A toothed belt draws the head of a pipetting robot sideways, and this part ties the belt's upper run to the head's carriage link. The belt is 6 mm wide with a 2 mm pitch, a 0.8 mm back and 0.8 mm teeth that point down; the root line of the teeth is the height datum, and the belt's near edge lies 1 mm behind the link's flat rear face. Two M3 screws come through the link 18 mm apart, 6.9 mm above the datum, with their heads in front. Behind the link there are 10 mm to the beam's web, a guide carriage starts 14.9 mm above the datum, and the returning belt lies 11.4 mm below it. The running motor can pull with 280 N·mm / 6.37 mm = 44 N, either way. The belt is endless, so it has to go in sideways. Build rate: 150 a year.

An endless belt can't be threaded through, so the slit is open toward the link. The belt slips in from the side, and the link then shuts it in.

The slit has notches 1.4 mm wide and 7.1 mm deep. Milling them would take a cutter of about 1 mm at that depth; powder printing gives them with the rest of the block.

The slit is 1.1 mm high for the belt's 0.8 mm back, and the notches are 1.4 mm wide for its 1.1 mm teeth. Powder printing can close a gap by 0.2 mm, so both keep at least 0.1 mm of play; cut to the belt's own size, they could end 0.2 mm too tight for it to slip in. A belt that lifts to the top of the slit still has its teeth 0.8 - 0.3 = 0.5 mm deep in the notches. The price is that the head can lag by up to 0.3 mm when the drive reverses, which is little for a tip that enters a well almost 7 mm wide.

- **Length:** 32 mm gives 16 ribs between the notches, each 0.6 mm thick. At 44 N they are sheared by 44 / (16 x 0.6 x 6) = 0.8 N/mm², little for PA12.
- **Depth:** 9.3 mm, which leaves 2.2 mm of wall behind the slit and 0.7 mm of air before the web.
- **Height:** 18 mm, which leaves 3 mm to the carriage above and 5.3 mm to the returning belt below.
- **Threads:** the holes widen to 4 mm at the back for threaded inserts, so the screws pull them inward and not out.

The part in CadQuery (millimetres):

```python
"""Cross clamp, in the robot's coordinates: x along the belt, y to the rear, z up.

The root line of the belt's teeth is at z = 401.1, the link's rear face at y = 642.5.
"""

import cadquery as cq

CARRIAGE_X = -85
CROSS_Y = 646.5
CROSS_Z = 395
CROSS_R = 6.1
CROSS_CLAMP_SCREWS = [(0, 9), (0, -9)]


def comb(span, middle, length, level, pitch, thickness, depth):
    """The toothed slit that takes a belt's top run."""
    run = span[1] - span[0]
    plane = cq.Workplane("XZ", origin=(middle, span[0], level))
    slit = plane.center(0, thickness / 2).rect(100, thickness).extrude(-run)
    teeth = (
        cq.Workplane("XZ", origin=(middle, span[0], level - depth / 2))
        .rarray(pitch, 1, length // pitch + 1, 1)
        .rect(0.7 * pitch, depth)  # 0.3 wider than a tooth, as printing closes gaps
        .extrude(-run)
    )
    return slit.union(teeth)


result = (
    cq.Workplane("XY", origin=(CARRIAGE_X, 642.5, CROSS_Z))
    .box(32, 651.8 - 642.5, 413 - CROSS_Z, centered=(True, False, False))
    .cut(comb((642.5, CROSS_Y + 3.1), CARRIAGE_X, 32, CROSS_Z + CROSS_R, 2, 1.1, 0.8))
    .copyWorkplane(cq.Workplane("ZX", origin=(CARRIAGE_X, 651.8, 408)))
    .pushPoints(CROSS_CLAMP_SCREWS)
    .cboreHole(3.4, 4, 5)
)
```
